Two toothed air pistons turn a pinion by half a turn between them. This is one of them; 600 are made a year.

Datum: piston axis and mid-length.
- Bore 24 H8, with 79.4 mm between its end walls. Stroke 22 mm, plus 0.4 mm of adjustment at each end.
- Pinion: module 1, 14 teeth, 20 degrees, profile shift +0.3, axis 15.5 mm from the piston's axis.
- The pinion's opening in the bore reaches 8.9 mm to each side of mid stroke. No seal may run over it in service.
- Air at 0.7 MPa on either end, dry or lightly oiled.
- On the side away from the pinion it carries a plastic magnet holder, 15.5 mm long, whose flat back lies 5 mm from the axis.
- For assembly, a 3 mm pin parallel to the pinion must hold the piston at mid stroke.

Air gives 452 mm² x 0.7 = 317 N at the teeth, in both directions. I turn the piston from 420 stainless, which hardens at the teeth and needs no plating, then mill the flats and teeth.

It is 55 mm long and 23.6 in diameter, so the steel stays off the bore and two PTFE bands at ±25.1 mm guide it. The seal grooves sit at ±21.5. With full adjustment a groove's inner edge stops 8.9 mm from the middle, right at the edge of the pinion opening, so in service the seal never crosses it.

The rack's reference line lies 15.5 - 7 - 0.3 = 8.2 mm from the axis, and eleven tooth gaps cover the stroke. Opposite, a 16 mm slot takes the magnet holder with room for glue. Two 10 mm cross holes save weight, and a 3 mm one takes the assembly pin.

CAD program (CadQuery, mm):

```python
"""Rack piston."""

from math import pi, radians, tan
import cadquery as cq

LEAD_IN = 0.3
THICK_GROOVE = 2.5
PISTON_GLAND = 1.8
RACK_BORE, RACK_Y = 24, 15.5
TIMING_D = 3  # for the pin that holds the piston at mid stroke while the pinion goes in
MODULE, TEETH, SHIFT, PRESSURE_ANGLE, BACKLASH = 1, 14, 0.3, 20, 0.08
RACK_L, RACK_D, RACK_FLAT_L, RACK_GAPS = 55, 23.6, 38.4, 11
RACK_SEAL_X, RACK_BAND_X = 21.5, 25.1
BAND_T = 1.5
BAND_GROOVE = 2.6
CARRIER_SLOT, CARRIER_Y = 16, -5  # a plastic carrier keeps the switch magnet away from the rack's steel
RACK_HOLES, RACK_HOLE_D = [(x, -1) for x in (-13.5, 13.5)], 10  # lightening
PITCH_R = MODULE * TEETH / 2
RACK_LINE = RACK_Y - PITCH_R - MODULE * SHIFT  # from the rack's axis to its reference line


def groove(r, root, z, width):
    """The four corners of a groove, from below."""
    return [(r, z - width / 2), (root, z - width / 2), (root, z + width / 2), (r, z + width / 2)]


def rack_profile():
    """One half of the rack's outside, from the middle to the end, as (radius, x) corners."""
    r, end = RACK_D / 2, RACK_L / 2
    return [(r, 0), *groove(r, RACK_BORE / 2 - PISTON_GLAND, RACK_SEAL_X, THICK_GROOVE), *groove(r, RACK_BORE / 2 - BAND_T, RACK_BAND_X, BAND_GROOVE), (r, end - LEAD_IN), (r - LEAD_IN, end)]


def teeth_profile():
    """The outline of the space above the teeth, with the gaps between them."""
    slope, gap = tan(radians(PRESSURE_ANGLE)), (pi * MODULE + BACKLASH / 2) / 4
    corners = [(s * (gap + h * slope), h) for s, h in ((-1, MODULE), (-1, -1.25 * MODULE), (1, -1.25 * MODULE), (1, MODULE))]
    centres = [(i - (RACK_GAPS - 1) / 2) * pi * MODULE for i in range(RACK_GAPS)]
    gaps = [(c + x, RACK_LINE + h) for c in centres for x, h in corners]
    end, tip = RACK_FLAT_L / 2, RACK_LINE + MODULE
    return [(-end, RACK_D), (-end, tip), *gaps, (end, tip), (end, RACK_D)]


half = [(x, r) for r, x in rack_profile()[1:]]
body = (
    cq.Workplane("XY")
    .polyline([(-RACK_L / 2, 0), *[(-x, r) for x, r in reversed(half)], *half, (RACK_L / 2, 0)])
    .close()
    .revolve(360, (0, 0, 0), (1, 0, 0))
)
teeth = cq.Workplane("XY").polyline(teeth_profile()).close().extrude(RACK_D, both=True)
carrier = (
    cq.Workplane("XY")
    .center(0, CARRIER_Y - RACK_D / 2)
    .rect(CARRIER_SLOT, RACK_D)
    .extrude(RACK_D, both=True)
)
rack = (
    body.cut(teeth)
    .cut(carrier)
    .copyWorkplane(cq.Workplane("XY", origin=(0, 0, RACK_D)))
    .pushPoints(RACK_HOLES)
    .hole(RACK_HOLE_D)
    .pushPoints([(0, 0)])
    .hole(TIMING_D)
)

result = rack
```
